The former holds one ring coil of a stepper motor, insulates it, and brings its ends out to three pins. Datum: centre of the rear face; x points to the terminals.

- Yokes: flat on both faces, 5.3 mm apart, to be held and clocked by 1.5 mm holes at 9.75 mm radius, ±120° from x, in 0.8 mm sheet. Their teeth fill the bore out to 14.1 mm diameter, and join the sheet in bends of 0.4 mm inside radius.
- Coil: 1,780 turns of 0.067 mm wire, 22.5 mm outside, plus 0.1 mm of tape. Two starts and two finishes; one of each shares the middle pin.
- Pins: 0.5 mm, at y = 0 and ±2.5 mm, 1 mm below the datum, from x = 10.4 mm outward.
- Way out: notches 9.92 mm wide from x = 9.48 mm, for 1.6 mm below the datum, then a 10.2 mm wide opening in a 23.8 mm bore housing. Right under the front former's notches lies the flange of a second, equal former.
- Coils at about 115 °C; UL 94 V-0.
- 2,000,000 a year.

It touches live wire and runs hot, so it is moulded in glass-filled V0 PBT, round its three pins. Two slides form the winding space.

The bore is 14.25 mm, 0.075 mm a side clear of the teeth, and the barrel wall is 0.8 mm. The 23 mm flanges thin from 0.9 mm at the barrel to 0.8 mm at the rim, which gives the slides draft.

Two pegs on each face have a 1.38 mm core and four ribs to 1.58 mm. The ribs crush in the 1.5 mm holes and leave no play. At 0.75 mm they stay below the sheet's far side.

The terminal bar is 9.8 mm wide and hangs from the rear flange. Its root is 1.55 mm deep, within the 1.6 mm of notch. Two slots sink the starting wires into the flange, clear of the layers above, with 0.55 mm of plastic beneath as insulation. Four grooves lead the wire ends across the bar to the pins.

The part in build123d (millimetres):

```python
"""Bobbin. Moulded round its three pins. Two ribbed pegs on each face hold and clock a yoke."""

from math import cos, radians, sin
from build123d import *

YOKE_T = 0.8
STATOR_BORE = 12.5
PEG_CIRCLE_R = 9.75
PEG_ANGLES = (120, 240)
PEG_HOLE_D = 1.5
BOBBIN_H = 5.3
BOBBIN_WALL = 0.8  # the thinnest wall that the resin fills all round; short spots may be thinner
BOBBIN_BORE = STATOR_BORE + 2 * YOKE_T + 0.15
BARREL_D = BOBBIN_BORE + 2 * BOBBIN_WALL
FLANGE_D = 23
FLANGE_ROOT = 0.9
BOBBIN_CHAMFER = 0.3
PEG_D = PEG_HOLE_D - 0.12
PEG_RIB_D = PEG_HOLE_D + 0.08  # over four crush ribs
PEG_RIB_W = 0.3
PEG_H = 0.75
PEG_CHAMFER = 0.2
GROOVE_W = 1
GROOVE_IN = 9.9
GROOVE_DROP = 0.5
START_W = 0.8
START_FLOOR = 0.55  # what is left of the flange under a start slot
CORNER_R = 0.2
BAR_W = 9.8
BAR_H = 1.8
BAR_DROP = 2.1
BAR_OUT = 13
BAR_IN = 9.6
BAR_ROOT_DROP = 1.55  # inside the can, where it lies in the yokes' notch
BAR_PLAY = 0.12
BAR_R = 0.4
PIN_D = 0.5
PIN_PITCH = 2.5  # the 2.5 mm board grid
PIN_OUT = 17.2
PIN_POINT = 0.15
PIN_DROP = 1
PIN_IN = 10.4
TAIL_L = 0.6  # flattened, to anchor the pin in the bar
TAIL_T, TAIL_W, TAIL_RAMP = 0.4 * PIN_D, 1.96 * PIN_D, 1.2 * PIN_D
PIN_Y = (-PIN_PITCH, 0, PIN_PITCH)
GROOVE_Y = tuple(k * PIN_PITCH for k in (-1.5, -0.5, 0.5, 1.5))
START_Y = GROOVE_Y[:2]  # the grooves of the two starts; the finishes take the others
UP = (Align.CENTER, Align.CENTER, Align.MIN)
OUTWARD = (Align.MIN, Align.CENTER)


def on_circle(radius, angles):
    return [(radius * cos(radians(a)), radius * sin(radians(a))) for a in angles]


def winding_space(inner_d, outer_d):
    """The section between the bobbin's drafted flanges, from one diameter to another."""
    with BuildSketch(Plane.XZ) as space:
        Polygon((BARREL_D / 2, FLANGE_ROOT), (FLANGE_D / 2, BOBBIN_WALL), (FLANGE_D / 2, BOBBIN_H - BOBBIN_WALL), (BARREL_D / 2, BOBBIN_H - FLANGE_ROOT), align=None)
        fillet(space.vertices().group_by(Axis.X)[0], CORNER_R)
        with Locations((inner_d / 2, 0)):
            Rectangle((outer_d - inner_d) / 2, BOBBIN_H, align=Align.MIN, mode=Mode.INTERSECT)
    return space.sketch


def pin_places(bobbin_z):
    return [Location((PIN_IN, y, bobbin_z - PIN_DROP), (0, 90, 0)) for y in PIN_Y]


def make_pin():
    with BuildPart() as pin:
        with BuildSketch(Plane.XY.offset(TAIL_L)):
            Ellipse(TAIL_T / 2, TAIL_W / 2)
        with BuildSketch(Plane.XY.offset(TAIL_L + TAIL_RAMP)):
            Circle(PIN_D / 2)
        loft()
        extrude(pin.faces().sort_by(Axis.Z)[0], TAIL_L)
        extrude(pin.faces().sort_by(Axis.Z)[-1], PIN_OUT - PIN_IN - TAIL_L - TAIL_RAMP)
        chamfer(pin.edges().sort_by(Axis.Z)[-1], PIN_POINT)
    return pin.part


pins = True

with BuildPart() as peg:
    Cylinder(PEG_RIB_D / 2, PEG_H, align=UP)
    chamfer(peg.edges().sort_by(Axis.Z)[-1], PEG_CHAMFER)
    with BuildSketch():
        Circle(PEG_D / 2)
        Rectangle(2 * PEG_RIB_D, PEG_RIB_W)
        Rectangle(PEG_RIB_W, 2 * PEG_RIB_D)
    extrude(amount=PEG_H, mode=Mode.INTERSECT)
with BuildSketch() as outline:
    with Locations((BAR_IN, 0)):
        RectangleRounded(BAR_OUT - BAR_IN, BAR_W, BAR_R, align=OUTWARD)
# The bar's root hangs from the flange; beyond the flange the bar steps toward the rear.
with BuildPart() as bar:
    extrude(outline.sketch, -BAR_DROP)
    with BuildSketch():
        add(outline.sketch)
        Circle(FLANGE_D / 2 - BAR_PLAY, mode=Mode.SUBTRACT)
    extrude(amount=BAR_H - BAR_DROP, mode=Mode.SUBTRACT)
    with BuildSketch(Plane.XY.offset(-BAR_DROP)):
        Circle(FLANGE_D / 2 + BAR_PLAY)
    extrude(amount=BAR_DROP - BAR_ROOT_DROP, mode=Mode.SUBTRACT)
with BuildPart() as bobbin:
    Cylinder(FLANGE_D / 2, BOBBIN_H, align=UP)
    Hole(BOBBIN_BORE / 2)
    chamfer(bobbin.edges().filter_by(GeomType.CIRCLE).group_by(SortBy.RADIUS)[0], BOBBIN_CHAMFER)
    revolve(winding_space(BARREL_D, FLANGE_D), Axis.Z, mode=Mode.SUBTRACT)
    with Locations(on_circle(PEG_CIRCLE_R, PEG_ANGLES)):
        with Locations((0, 0, BOBBIN_H), Rot(180, 0, 0)):
            add(peg.part)
    add(bar.part)
    # Two slots sink the starts into the flange down to the barrel, clear of the layers; their floor insulates them from the yoke.
    with BuildSketch(Plane.XY.offset(START_FLOOR)):
        with Locations([(0, y) for y in START_Y]):
            Rectangle(BAR_OUT, START_W, align=OUTWARD)
        Circle(BARREL_D / 2, mode=Mode.SUBTRACT)
    extrude(amount=FLANGE_ROOT, mode=Mode.SUBTRACT)
    with Locations([(GROOVE_IN, y, -GROOVE_DROP) for y in GROOVE_Y]):
        Box(BAR_OUT, GROOVE_W, BOBBIN_H / 2, align=(*OUTWARD, Align.MIN), mode=Mode.SUBTRACT)
    if pins:
        with Locations(pin_places(0)):
            add(make_pin(), mode=Mode.SUBTRACT)

result = bobbin.part
```
